- Joins the side wall of a foosball table to the 18 mm MDF board that closes the top of its end. The two meet at a right angle, and the joint is hidden beneath the board.
- An M8 bolt comes through the side wall from outside, 16 mm below the board's underside. Nobody can hold a nut inside.
- Along the wall there is 72 mm of room between two other boards; the bolt's axis is 24 mm from one of them.
- Worst load: a rod slammed against the wall close by, up to 300 N pulling wall and board apart.
- The wall must come off again with a hex key.
- Four per table, 12,000 a year; dry rooms.

Stock steel angle, 30 x 30 x 4 mm in S235, already has the right shape. It is sawn to 40 mm, drilled, tumbled and zinc plated.

The upright flange has a 10.5 mm hole, 16 mm from the heel, for the pilot of an M8 weld nut. The nut is welded to the inner face, so the bolt pulls it against the steel and needs no second tool.

Two countersunk holes take 4 mm wood screws into the board. They are 20 mm apart and 19 mm from the heel, which keeps the driver clear of the nut. That distance also helps the screws: 300 N acting 16 mm below the board tips the bracket, and 300 x 16 / 19 is about 250 N of pull, shared by two.

CAD program (FreeCAD, mm):

```python
"""Bracket, drawn upside down: the board's underside lies on z = 0, the wall's inner face on y = 0."""

import FreeCAD as App
import Part
from FreeCAD import Vector

TOP_H = 378
TOP_BOLT = (658, 362)
ANGLE, ANGLE_T, BRACKET_L, BRACKET_SCREWS = 30, 4, 40, [(-10, 19), (10, 19)]
BRACKET_HOLE = 10.5

profile = [
    (0, 0),
    (ANGLE, 0),
    (ANGLE, ANGLE_T),
    (ANGLE_T, ANGLE_T),
    (ANGLE_T, ANGLE),
    (0, ANGLE),
]
points = [Vector(-BRACKET_L / 2, y, z) for y, z in profile]
face = Part.Face(Part.makePolygon(points + points[:1]))
result = face.extrude(Vector(BRACKET_L, 0, 0))

result = result.cut(
    Part.makeCylinder(
        BRACKET_HOLE / 2, ANGLE_T, Vector(0, 0, TOP_H - TOP_BOLT[1]), Vector(0, 1, 0)
    )
)

for x, y in BRACKET_SCREWS:
    top = Vector(x, y, ANGLE_T)
    down = Vector(0, 0, -1)
    result = result.cut(Part.makeCylinder(4.5 / 2, ANGLE_T, top, down))
    # 90 degree countersink: as deep as its radius
    result = result.cut(Part.makeCone(8.2 / 2, 0, 8.2 / 2, top, down))

Part.show(result)
```
